- Anchors a cable harness to a tilting cradle, so that a pull on it never reaches the motor's terminals.
- Fixed to a flat pad on a gearbox: two tapped M6 holes, 11 mm deep, side by side and 18 mm apart. Datum is the left one, at the pad's face.
- Harness: 35 mm thick, running straight out from the pad's direction. It is gripped 97.7 mm in front of the datum, with its axis 34 mm to the left and 30 mm above.
- Grip: a P-clip, 15 mm wide, whose M6 screw stands 26 mm from the harness axis. The clip's band is 2 mm thick.
- Pull: 100 N in any direction.
- Spatter, and constant small movement. Yearly need: 60.

Both faces needed are flat and at right angles: one on the pad, one beside the harness. An angle of 3 mm S235, cut by laser with its holes and bent once, gives them without welding. It is zinc-plated.

The long leg stands 14.5 mm left of the first screw, which is where the clip's band touches it. It runs 12 mm past the clip's centre, so the 15 mm clip lies fully on it. An 8.7 mm hole takes a clinch nut, so the clip's screw goes in from one side with no spanner behind.

The worst pull is level and square to the line from the first screw to the grip: 100 N × 103.4 mm = 10.3 N m. The bracket is 44 mm high. Across a screw hole 37.4 mm of it remain, and the stress is about 184 MPa, below the steel's 235. In 2 mm sheet the same pull would give about 415 MPa and bend it.

CAD program (CadQuery, mm):

```python
"""Harness bracket. The brief's datum lies at (54, -302.3, -326); the front is -Y, and up is +Z."""

import cadquery as cq

SHEET_T = 3
SHEET_R = 3
BELT_CENTRES = 240.3
DRIVE_Z = -360
DRIVE_FRONT = -56
CLIP_WALL = 2
CLIP_REACH = 8.5
CLINCH_HOLE = 8.7
HARNESS_D = 35
HARNESS_AT = (20, -400, -296)
HARNESS_H = 44
HARNESS_TOE = 12
HARNESS_PAD = 6
HARNESS_SCREWS = [(54, 34), (72, 34)]  # x, and height above DRIVE_Z
CLEAR = {5: 5.5, 6: 6.6, 8: 9, 10: 11}  # ISO 273 medium


def bent_strip(path, thickness, radius):
    """The section of a bent sheet whose outside follows path, turning left at its corner."""
    (end, back), (side, _), (_, toe) = path
    bend = radius + thickness
    return (
        cq.Workplane("XY", origin=(0, 0, HARNESS_AT[2] - HARNESS_H))
        .moveTo(end, back)
        .lineTo(side + bend, back)
        .radiusArc((side, back - bend), -bend)
        .lineTo(side, toe)
        .lineTo(side + thickness, toe)
        .lineTo(side + thickness, back - bend)
        .radiusArc((side + bend, back - thickness), radius)
        .lineTo(end, back - thickness)
        .close()
    )


HARNESS_BACK, HARNESS_SIDE = DRIVE_FRONT - HARNESS_PAD - BELT_CENTRES, HARNESS_AT[0] + HARNESS_D / 2 + CLIP_WALL
HARNESS_PATH = [(HARNESS_SCREWS[-1][0] + 8, HARNESS_BACK), (HARNESS_SIDE, HARNESS_BACK), (HARNESS_SIDE, HARNESS_AT[1] - HARNESS_TOE)]
HARNESS_HOLES = [(x, z + DRIVE_Z) for x, z in HARNESS_SCREWS]
HARNESS_NUT = (HARNESS_SIDE, HARNESS_AT[1], HARNESS_AT[2] - HARNESS_D / 2 - CLIP_REACH)

screw_holes = (
    cq.Workplane("XZ", origin=(0, HARNESS_BACK, 0))
    .pushPoints(HARNESS_HOLES)
    .circle(CLEAR[6] / 2)
    .extrude(SHEET_T)
)
nut_hole = cq.Workplane("YZ", origin=HARNESS_NUT).circle(CLINCH_HOLE / 2).extrude(SHEET_T)

bracket = (
    bent_strip(HARNESS_PATH, SHEET_T, SHEET_R)
    .extrude(HARNESS_H)
    .cut(screw_holes)
    .cut(nut_hole)
)

result = bracket
```
